The depth to which a robot arm descends is set by a stop clamped on the arm's guide rail. This is the stop's main half; a counter-jaw closes it from the right. Needed: 600 a year.

Datum: x = 0 on the rail's middle, y = 0 on the face that the rail stands on, forward negative.

- Rail: hardened steel, 15 wide and 15 high, with a ball track in each flank, 2 deep. The track's floor lies between y = −8.7 and −10.2, and its sides slope out to y = −6.75 and −12 at the flank. It must not be drilled.
- Counter-jaw: meets this part at x = 2, in front of the rail, but only on a heel between y = −34 and −30. Behind the heel it stands 1.5 off, so that the screws press it on the rail's right flank. Two M6 x 25 screws come through it from the right at y = −21.5, 18 apart in height, with their tips at x = −15.
- Absorber: a plunger with a 16 mm head, rising at x = −44, y = −10, pushes up with about 500 N at each descent.
- The setter must be able to move the stop by hand once it is loosened, without it dropping off forwards.
- Free space to the left up to x = −64, where the slide's leg stands beside the stop at the end of a descent.

The absorber pushes well to the side of the rail, so this half needs a grip on the rail and an arm out to x = −44. Both are milled from one C45 bar: the outline and tongue first, then the jaw from the side.

The jaw bears on the rail's left flank over 36 mm of height and wraps round the front to x = 2, clearing the rail's top by 0.4 mm. A rib 1.3 mm wide enters the ball track. It keeps the loosened stop from falling forwards, but ends 0.2 mm short of the track's floor, so clamping acts on the flank.

The tongue reaches to x = −58, 16.5 mm deep and 14 mm high. At its root, 500 N x 28 mm / 539 mm³ = 26 MPa, which C45 carries for every descent.

The two M6 threads run through the thick front part, with about 17 mm engaged. Nickel plating keeps the part from rusting.

The part in CadQuery (millimetres):

```python
"""Stop body. z runs up the arm, and the part's underside lies at z = 684."""

import cadquery as cq

SIDES = (-1, 1)
GUIDE_W, GUIDE_H, GUIDE_WAIST = 15, 15, 11
STOP_Z, STOP_H, STOP_X, STOP_FRONT, STOP_SPLIT, TONGUE = 684, 36, 16, -34, 2, (-58, -17.5, 14)
RAIL_RIB, RIB_PLAY, RAIL_GAP = (-10.1, -8.8), 0.2, 0.4  # the stop hooks into the ball tracks
SCREW_D, SCREW_LENGTH, SCREW_PAST = 6, 25, 7
STOP_SCREWS = [(-21.5, STOP_Z + STOP_H / 2 + 9 * s) for s in SIDES]


def rail_jaw(s, split):
    """One half of the stop: it bears on the rail's flank, and a rib hooks into the ball track."""
    flank, rib, (front, back) = s * GUIDE_W / 2, s * (GUIDE_WAIST / 2 + RIB_PLAY), RAIL_RIB
    jaw = (
        cq.Workplane("XY", origin=(0, 0, STOP_Z))
        .polyline([
            (s * STOP_X, -1), (flank, -1), (flank, back), (rib, back), (rib, front), (flank, front),
            (flank, -GUIDE_H - RAIL_GAP), (split, -GUIDE_H - RAIL_GAP), (split, STOP_FRONT), (s * STOP_X, STOP_FRONT),
        ])
        .close()
        .extrude(STOP_H)
    )
    return jaw.edges("|Z and <X and <Y").fillet(3) if s < 0 else jaw


tip, front, high = TONGUE
tongue = (
    cq.Workplane("XY", origin=(0, 0, STOP_Z))
    .polyline([
        (-STOP_X, -1), (tip, -1), (tip, front), (-STOP_X, front),
        (-STOP_X, front - 5), (-STOP_X + 2, front - 5), (-STOP_X + 2, -1),
    ])
    .close()
    .extrude(high)
    .edges("|Z and <X")
    .fillet(8)
    .edges(cq.selectors.NearestToPointSelector((-STOP_X, front, STOP_Z + high / 2)))
    .fillet(4.5)
)

# Tapped holes, open and running on past the tips
screw_holes = (
    cq.Workplane("YZ", origin=(STOP_X - 6, 0, 0))
    .pushPoints(STOP_SCREWS)
    .circle(SCREW_D / 2)
    .extrude(-(SCREW_LENGTH + SCREW_PAST))
)

result = rail_jaw(-1, STOP_SPLIT).union(tongue).cut(screw_holes)
```
